Both arms of a toy robot swing on one cross member that passes through its body sides. Distances are from the robot's middle, the same on both sides.
- Body sides: 2 mm board, inner faces at 19.5 mm, holes 12.3 mm. The second side is pushed on over the member's end and must be gripped.
- Arms: 2 mm board, inner face at about 51 mm, hole 8.8 mm. Each swings 63 degrees about once a second and must never be clamped.
- Battery case: it fills the width between the body sides, and its nearest face lies 7.5 mm from the member's axis.
- Each arm is kept on by a snap pin: head 13.6 mm, shank 6 × 2.4 mm, then a 4.6 mm neck 1.6 mm long and a 5.4 mm barb.
- A held arm can load its end with about 7 N, and briefly more.
- Needed: 50,000 a year.

Everything outside the body has to pass a 12.3 mm hole, which fixes the order of diameters. The bar is 8.5 mm. Rings of 12.6 mm seat in the board with 0.3 mm of grip, and 14.4 mm flanges behind them stop the sides from closing inward. These flanges clear the battery case by 0.3 mm, so they can't grow. Further out, a 12 mm flange, small enough to pass the hole, gives each arm a face to run against.

The smooth end beyond that flange is 2.4 mm long for 2 mm of board. The pin's shank bottoms in a 6.1 mm seat in the bar's end, so its head cannot clamp the arm.

The part is moulded in ABS, parted along its axis. A solid bar would sink, so pockets 5.7 mm wide are cored from one side between cross ribs, leaving side walls that are 1.4 mm thick at the axis and run out to edges of about 48 degrees at the pockets' mouths. A child can reach these edges, which are drawn sharp: they must be rounded to 0.3 mm before the mould is made. A slide at each end forms the pin's seat.

CAD program (CadQuery, mm):

```python
"""Shoulder tube. Two rings seat it in the body sides. An arm turns on each smooth end, between a flange and the pin's head."""

from math import radians, tan
import cadquery as cq

BOARD = 2
WALL = 1.5  # of the mouldings
RIB = 1.2  # at its root
DRAFT = 1
RIB_DRAFT = 0.55
LEAD_IN = 0.3
BODY_X = 19.5  # inner face of a body side
WHEEL_X, WHEEL_W = 36, 9  # inner face and width of a drive wheel, whose crank swings the arm through links of board
LINK_GAP = 1.5  # between wheel and link
LAYER_GAP = 0.15  # on each side of a layer of board on its spigot
END_PLAY = 0.4
CRANK_X = WHEEL_X + WHEEL_W + LINK_GAP  # face of the boss on the wheel that the links run against
STACK_X = [CRANK_X + LAYER_GAP + k * (BOARD + LAYER_GAP) for k in range(4)]  # inner faces of four layers of board outside the wheel; the arm is the third
ARM_X = STACK_X[2]
PIN_L = BOARD + END_PLAY
PIN_SEAT_D = 6.1
SOCKET_D = 4.7
PIVOT_D = 8.5
THRUST_D = 12
TUBE_POCKET = 5.7
TUBE_SEAT_D, TUBE_SEAT_OUT = 12.6, 0.5  # the ring in a body side, whose hole the arm's flange passes
TUBE_FLANGE_D = 14.4
TUBE_THRUST_X = ARM_X - END_PLAY / 2
TUBE_END = TUBE_THRUST_X + PIN_L


def rib(x0, x1, y0, y1, start, end, draft=RIB_DRAFT):
    """A rib or a core blade along Z that has these sizes at start and thins toward end."""
    return (
        cq.Workplane("XY", origin=((x0 + x1) / 2, (y0 + y1) / 2, start))
        .rect(abs(x1 - x0), abs(y1 - y0))
        .extrude(end - start, taper=draft)
    )


def pin_seat():
    """The stepped hole that takes a pin in the end of a spigot, from Z = 0: the shank's seat, and the wall that the barb snaps behind."""
    seat, r, through = PIN_SEAT_D / 2, SOCKET_D / 2, -PIN_L - WALL - 0.3
    return (
        cq.Workplane("XZ")
        .polyline([(0, 0), (seat + LEAD_IN, 0), (seat, -LEAD_IN), (seat - 0.02, -PIN_L), (r + 0.2, -PIN_L), (r, -PIN_L - 0.2), (r, through), (0, through)])
        .close()
        .revolve(360, (0, 0, 0), (0, 1, 0))
    )


def bar_pocket(x0, x1, width):
    """The core that hollows a round bar along X from its -Z side."""
    r, depth = width / 2, PIVOT_D
    flare = depth * tan(radians(DRAFT))
    return (
        cq.Workplane("YZ", origin=(x0 - 1, 0, 0))
        .moveTo(r, 0)
        .threePointArc((0, r), (-r, 0))
        .lineTo(-r - flare, -depth)
        .lineTo(r + flare, -depth)
        .close()
        .extrude(x1 - x0 + 2)
        .intersect(rib(x0 - flare / 2, x1 + flare / 2, -depth, depth, -depth, depth))
    )


r, seat, flange, outside, thrust = PIVOT_D / 2, TUBE_SEAT_D / 2, BODY_X - WALL, BODY_X + BOARD, TUBE_THRUST_X
half = [
    (flange - 0.1, r), (flange, TUBE_FLANGE_D / 2), (BODY_X, TUBE_FLANGE_D / 2), (BODY_X, seat),
    (outside, seat), (outside + TUBE_SEAT_OUT, seat - TUBE_SEAT_OUT), (outside + TUBE_SEAT_OUT + 0.05, r),
    (thrust - WALL - 0.1, r), (thrust - WALL, THRUST_D / 2), (thrust, THRUST_D / 2), (thrust, r), (TUBE_END - LEAD_IN, r), (TUBE_END, r - LEAD_IN), (TUBE_END, 0),
]
middle = (outside + thrust) / 2
pockets = [(RIB / 2, BODY_X + 0.3), (outside + 2 * TUBE_SEAT_OUT, middle - RIB / 2), (middle + RIB / 2, thrust - WALL - 0.1)]

result = (
    cq.Workplane("XY")
    .polyline(half + [(-x, y) for x, y in reversed(half)])
    .close()
    .revolve(360, (0, 0, 0), (1, 0, 0))
)
for way in (-1, 1):
    for x0, x1 in pockets:
        result = result.cut(bar_pocket(*sorted((way * x0, way * x1)), TUBE_POCKET))
    result = result.cut(pin_seat().translate((0, 0, TUBE_END)).rotate((0, 0, 0), (0, 1, 0), way * 90))
```
